This palm of a classroom robot hand holds five micro servos and carries five digits, indoors; 300 a year. In mm from its back and the middle of the finger servos' front ends, x to the fingertips, y to the thumb, the upright shafts stand at x -16.9, y ±10.25 and ±30.75, and at (-40.8, -4), long end toward the thumb; each case is 23 x 12.2, 16 deep under its flange, has a lead at its short end and must lift out by hand. The 2 mm hinge pins lie at z 4.8, at (20.5, 30.75), (24, 10.25), (26.5, -10.25), (24, -30.75) and, heading 47 degrees, (-13.8, 61.3), in 5.7 wide forks, floor 5 ahead, with a recess for the lug's toe at the back that reaches 6.5 ahead and is 2.4 high at its end, and tail 3.2 behind, that swing 90 degrees and must stop just past straight under 5 N at 79 mm; two strands of elastic a digit, 11 apart, end here in 3 mm knots.

The servos and the digits' root hinges all sit in one PLA plate, 10 mm thick, printed on its back. The pockets then stand upright, and the lugs bend along the layers when a finger is pushed back with 5 x 79 = 395 N mm.

Pockets are 23.3 x 12.6 mm. Small ribs near the corners centre the case, and an 8.2 mm recess in one side wall takes a bought rubber dome, which presses the case against the ribs opposite. That holds it without screws. A notch at the short end lets the lead down.

Each lug is a tongue 5.2 mm wide, with 0.25 of play a side in its fork and a 2.3 mm bore for the pin. Its toe reaches forward under the pivot and stops the fork just past straight; the thumb's is 0.4 shorter, so the thumb leans further back.

The finger cords run through 2 mm holes into a slot 71 x 3.8 mm, where their knots lie. The outermost two holes run aslant to leave room for knots at the slot's ends. The thumb's cords have a short slot.

The model, in CadQuery:

```python
"""Palm."""

import math
import cadquery as cq

PALM_T = 10
PALM_RIM = [(-63.3, 5), (-59.7, -20), (-48.7, -37.3), (-33, -47), (-16, -49.2), (0, -47), (8, -44.7), (15.8, -36), (18.8, -20),
            (17, -5), (14.6, 14), (15, 27), (13.4, 36), (1.7, 47), (-13, 53.3), (-26, 55.5), (-45, 49.5), (-59.5, 30)]
FINGER_PITCH = 20.5
NOTCH_L, NOTCH_W = 3.4, 3.8  # the lead's way down each pocket
SPARE_HOLE_D, SPARE_HOLE_X = 2.6, -13.6  # from the servo's shaft
LEAD_IN = 0.3
POCKET_L, POCKET_W = 23.3, 12.6
RIB_W, RIB_CRUSH, RIB_IN = 0.6, 0.02, 1.5  # ribs by each corner centre the largest case, 23 x 12.2, and barely bite it
RIB_Z = (4, 4.6, 5.4, 8)  # foot, land and lead-in
PAD_D, PAD_H, PAD_SQUEEZE, PAD_PLAY, PAD_Z = 8, 3, 0.8, 0.2, 4.9
FINGER_SLOT_X, FINGER_SLOT_L, FINGER_SLOT_W = 4.3, 71, 3.8
CORD_START_Y, CORD_RUN = 33.4, 11  # the two outermost cord holes run aslant, to leave room for their knots in the slot's ends
THUMB_SLOT_AT, THUMB_SLOT_L, THUMB_SLOT_W = (-21.5, 49.6), 15, 2.5
THUMB_CORD_SPREAD, THUMB_CORD_TURN = 12, 70  # the thumb's cord holes run aslant from the rim to their slot
LUG_ROOT = 11  # a lug starts this far behind its pivot
BORE_PAST_SLOT = 1  # the lug's channel ends in the far wall of the slot
SEGMENT_H, CROWN_R = 9.8, 6
PIVOT_Z = 4.8  # above the back
TONGUE_W = 5.2
FORK_FLOOR = SEGMENT_H - PIVOT_Z  # so that it lands on the tongue's top at a right angle
TOE = 4.7  # the tongue's foot, which stops the hinge just past straight
THUMB_TOE = 4.3  # the thumb's root leans further back
KEY_L = 1.5
KEY_H = 1.4
TOE_CHAMFER = 0.6  # leads the fork on
HINGE_PIN_D = 2
PIVOT_BORE_D = HINGE_PIN_D + 0.3  # the tongue runs on the pin as printed
TENDON_HOLE_D, TENDON_Z = 2.2, 3
CORD_HOLE_D, CORD_Y, CORD_Z = 2, 5.5, -2
SERVO_L = 23
SERVO_W = 12.2
SERVO_MID = (SERVO_L - SERVO_W) / 2
FINGER_SERVO_X = SERVO_W / 2 - SERVO_L
INDEX_Y, MIDDLE_Y, RING_Y, LITTLE_Y = (k * FINGER_PITCH for k in (1.5, 0.5, -0.5, -1.5))
DIGITS = {
    "index": dict(root=(20.5, INDEX_Y, 0), servo=(FINGER_SERVO_X, INDEX_Y, 0)),
    "middle": dict(root=(24, MIDDLE_Y, 0), servo=(FINGER_SERVO_X, MIDDLE_Y, 0)),
    "ring": dict(root=(26.5, RING_Y, 0), servo=(FINGER_SERVO_X, RING_Y, 0)),
    "little": dict(root=(24, LITTLE_Y, 0), servo=(FINGER_SERVO_X, LITTLE_Y, 0)),
    "thumb": dict(root=(-13.8, 61.3, 47), servo=(-40.8, -4, 90)),
}
PAD_SIDE = {name: -1 if name == "thumb" else 1 for name in DIGITS}


def flat(x, y, heading=0, z=0):
    return cq.Location((x, y, z), (0, 0, 1), heading)


def key_outline(end, high):
    """The toe's key, or its recess, from the side: so high at its end, and rising from there at 45 degrees."""
    return [(end - 2 * KEY_L, -PIVOT_Z), (end, -PIVOT_Z), (end, high - PIVOT_Z), (end - 2 * KEY_L, high + 2 * KEY_L - PIVOT_Z)]


def tongue(root, toe=TOE):
    """A solid tongue with the pin's bore, from root behind the pivot to its toe."""
    length = root + toe + KEY_L
    side = (
        cq.Workplane("XZ")
        .moveTo(-root, -PIVOT_Z)
        .lineTo(toe, -PIVOT_Z)
        .lineTo(toe, -toe)
        .tangentArcPoint((-FORK_FLOOR, FORK_FLOOR), relative=False)
        .lineTo(-root, FORK_FLOOR)
        .close()
        .moveTo(0, 0)
        .circle(PIVOT_BORE_D / 2)
        .extrude(TONGUE_W / 2, both=True)
    )
    key = cq.Workplane("XZ").polyline(key_outline(toe + KEY_L, KEY_H)).close().extrude(TONGUE_W / 2, both=True)
    plan = (
        cq.Workplane("XY", origin=(length / 2 - root, 0, 0))
        .box(length, TONGUE_W, 2 * SEGMENT_H)
        .edges("|Z and >X")
        .chamfer(TOE_CHAMFER)
    )
    crown = cq.Workplane("YZ", origin=(-root, 0, FORK_FLOOR - CROWN_R)).circle(CROWN_R).extrude(length)
    return side.union(key).intersect(plan).intersect(crown)


def cord_ways(name):
    """Where a digit's two cord holes start in the middle of their slot, and their heading to the rim."""
    if name == "thumb":
        x, y = THUMB_SLOT_AT
        return [flat(x - side * THUMB_CORD_SPREAD / 2, y, THUMB_CORD_TURN, PIVOT_Z + CORD_Z) for side in (1, -1)]
    ways = []
    for side in (1, -1):
        y = DIGITS[name]["root"][1] + side * CORD_Y
        start = math.copysign(min(abs(y), CORD_START_Y), y)
        ways.append(flat(FINGER_SLOT_X, start, math.degrees(math.atan2(y - start, CORD_RUN)), PIVOT_Z + CORD_Z))
    return ways


def lug_bore(name):
    """How far back from the knuckle the lug's channel runs."""
    x, y, heading = DIGITS[name]["root"]
    if name == "thumb":
        return (y - THUMB_SLOT_AT[1] + THUMB_SLOT_W / 2) / math.sin(math.radians(heading)) + BORE_PAST_SLOT
    return x - FINGER_SLOT_X + FINGER_SLOT_W / 2 + BORE_PAST_SLOT


def crush_rib(play):
    """The servo's side lies at x = 0, and the pocket's wall at x = play."""
    outline = list(zip((play, -RIB_CRUSH, -RIB_CRUSH, play), RIB_Z))
    return cq.Workplane("XZ").polyline(outline).close().extrude(RIB_W / 2, both=True)


def pad_seat(name):
    """The floor of a rubber dome's recess, with z toward the servo."""
    turn = cq.Location((0, 0, 0), (1, 0, 0), 90 * PAD_SIDE[name])
    return flat(*DIGITS[name]["servo"], PAD_Z) * turn * cq.Location((0, 0, PAD_SQUEEZE - PAD_H - SERVO_W / 2))


# pockets for the SG90's case, each with its ribs and spare hole
pocket = (
    cq.Workplane("XY")
    .moveTo(SERVO_MID, 0)
    .rect(POCKET_L, POCKET_W)
    .extrude(PALM_T)
    .moveTo(-SERVO_W / 2, 0)
    .rect(2 * NOTCH_L, NOTCH_W)
    .extrude(PALM_T)
    .moveTo(SPARE_HOLE_X, 0)
    .circle(SPARE_HOLE_D / 2)
    .extrude(PALM_T)
)
side_rib = crush_rib((POCKET_W - SERVO_W) / 2).val()
end_rib = crush_rib((POCKET_L - SERVO_L) / 2).val()
for a in (1, -1):
    for b in (1, -1):
        pocket = pocket.cut(side_rib.moved(flat(SERVO_MID + a * (SERVO_L / 2 - RIB_IN), b * SERVO_W / 2, b * 90)))
        pocket = pocket.cut(end_rib.moved(flat(SERVO_MID + a * SERVO_L / 2, b * (SERVO_W / 2 - RIB_IN), 90 - a * 90)))

part = cq.Workplane("XY").spline(PALM_RIM, periodic=True, makeWire=True).extrude(PALM_T)
for digit in DIGITS.values():
    part = part.cut(pocket.val().moved(flat(*digit["servo"])))
part = part.edges(">Z and %LINE").chamfer(LEAD_IN)

slots = (
    cq.Workplane("XY")
    .moveTo(FINGER_SLOT_X, 0)
    .rect(FINGER_SLOT_W, FINGER_SLOT_L)
    .moveTo(*THUMB_SLOT_AT)
    .rect(THUMB_SLOT_L, THUMB_SLOT_W)
    .extrude(PALM_T)
)
part = part.cut(slots)

for name in DIGITS:
    part = part.cut(cq.Workplane("XY").circle((PAD_D + PAD_PLAY) / 2).extrude(PAD_H).val().moved(pad_seat(name)))
    cord_hole = cq.Workplane("YZ").circle(CORD_HOLE_D / 2).extrude(lug_bore(name)).val()
    for way in cord_ways(name):
        part = part.cut(cord_hole.moved(way))

for name, digit in DIGITS.items():
    knuckle = flat(*digit["root"], PIVOT_Z)
    lug = tongue(LUG_ROOT, THUMB_TOE if name == "thumb" else TOE)
    tendon_hole = (
        cq.Workplane("YZ", origin=(TOE, 0, TENDON_Z)).circle(TENDON_HOLE_D / 2).extrude(-(TOE + lug_bore(name)))
    )
    part = part.union(lug.val().moved(knuckle)).cut(tendon_hole.val().moved(knuckle))

result = part
```
